This piece hinges on a post and holds a sprue gripper by its shank, so that a fitter can tilt and roll the gripper, then lock both. Datum: the pivot axis is y, and y = 0 is the face that meets the post.

- The post's lug fills y = −7 to 0, with a 7 mm radius about the pivot. Its shoulder lies 8 mm below the pivot.
- An M5 × 16 pivot screw comes through the lug on a 1 mm washer and pulls this part against it.
- The gripper's shank is 9.96 mm in diameter and 15 mm long, square to the pivot, with its axis at x = 15, y = 0. Its lower end carries a hose fitting and must stay open.
- Load 20 N, up to 78 mm from the pivot.
- Both settings lock with hexagon keys.
- 800 a year.

At 20 × 0.078 = 1.6 N m the load is light: the pivot screw, tightened at 4 N m, clamps with about 4 kN, which at a friction of 0.15 and a mean radius of 5 mm holds 3 N m. So the neighbours set the shape. The arm is 15 mm high. It grips the whole shank, and its 7.5 mm round end clears the post's shoulder by 0.5 mm.

Half the thickness is cut away around the pivot to leave an 8 mm lug, tapped M5, which takes the pivot screw right to its far face. The cut stops 7.3 mm out, 0.3 mm clear of the post.

The shank's 10 mm bore has 3 mm of wall on each side. A 1.2 mm slit runs from it to the end, and an M5 screw at x = 23.5 closes it. The screw's clearance hole passes 0.75 mm from the bore, which keeps the clamp short.

It is milled from 6061-T6 and anodised, and the bore is reamed before the slit is cut, while the block is still stiff.

The part in CadQuery (millimetres):

```python
"""Swivel clamp."""

import cadquery as cq

CLEARANCE = {3: 3.4, 4: 4.5, 5: 5.5, 6: 6.6}
EDGE = 0.5
LOCK_SCREW = 5  # every swivel is locked by M5, at 4 N m
CLAMP = dict(h=15, back=8, front=-8, lug=0, step=7.3, end=29, bore_at=15, screw_at=23.5, slit=1.2)
CLAMP_CHAMFER = 2.5
SHANK_D = 10


def arm_outline(plane, height, end, corner_chamfer):
    """A swivel seen along its pivot: round about the pivot, square at the far end."""
    r = height / 2
    return (
        plane.moveTo(0, -r)
        .lineTo(end - corner_chamfer, -r)
        .lineTo(end, -r + corner_chamfer)
        .lineTo(end, r - corner_chamfer)
        .lineTo(end - corner_chamfer, r)
        .lineTo(0, r)
        .threePointArc((-r, 0), (0, -r))
        .close()
    )


def split_arm(size, corner_chamfer):
    """A lug and a block, still without its slit and pinch screw."""
    back = cq.Workplane("XZ", origin=(0, size["back"], 0))
    arm = arm_outline(back, size["h"], size["end"], corner_chamfer).extrude(size["back"] - size["front"])
    step = cq.Workplane("XY", origin=(size["step"], size["lug"], -size["h"] / 2)).box(
        2 * size["h"], size["h"], size["h"], centered=False
    ).translate((-2 * size["h"], -size["h"], 0))
    return arm.cut(step)


size = CLAMP
clamp = split_arm(size, CLAMP_CHAMFER)

clamp = (
    clamp.copyWorkplane(cq.Workplane("XY", origin=(size["bore_at"], 0, size["h"] / 2)))
    .pushPoints([(0, 0)])
    .hole(SHANK_D, size["h"])
    .faces(">Z")
    .edges("%CIRCLE")
    .chamfer(EDGE)
)

# the pinch screw: free in the front ear, tapped in the back one
clamp = (
    clamp.copyWorkplane(cq.Workplane("XZ", origin=(size["screw_at"], size["front"], 0)))
    .pushPoints([(0, 0)])
    .cboreHole(LOCK_SCREW, CLEARANCE[LOCK_SCREW], -size["front"], size["back"] - size["front"])
)
slit = cq.Workplane("XY", origin=((size["bore_at"] + size["end"]) / 2, 0, 0)).box(
    size["end"] - size["bore_at"], size["slit"], size["h"]
)
clamp = clamp.cut(slit)

clamp = (
    clamp.copyWorkplane(cq.Workplane("XZ", origin=(0, size["lug"], 0)))
    .pushPoints([(0, 0)])
    .hole(LOCK_SCREW, size["back"] - size["lug"])
)

result = clamp
```
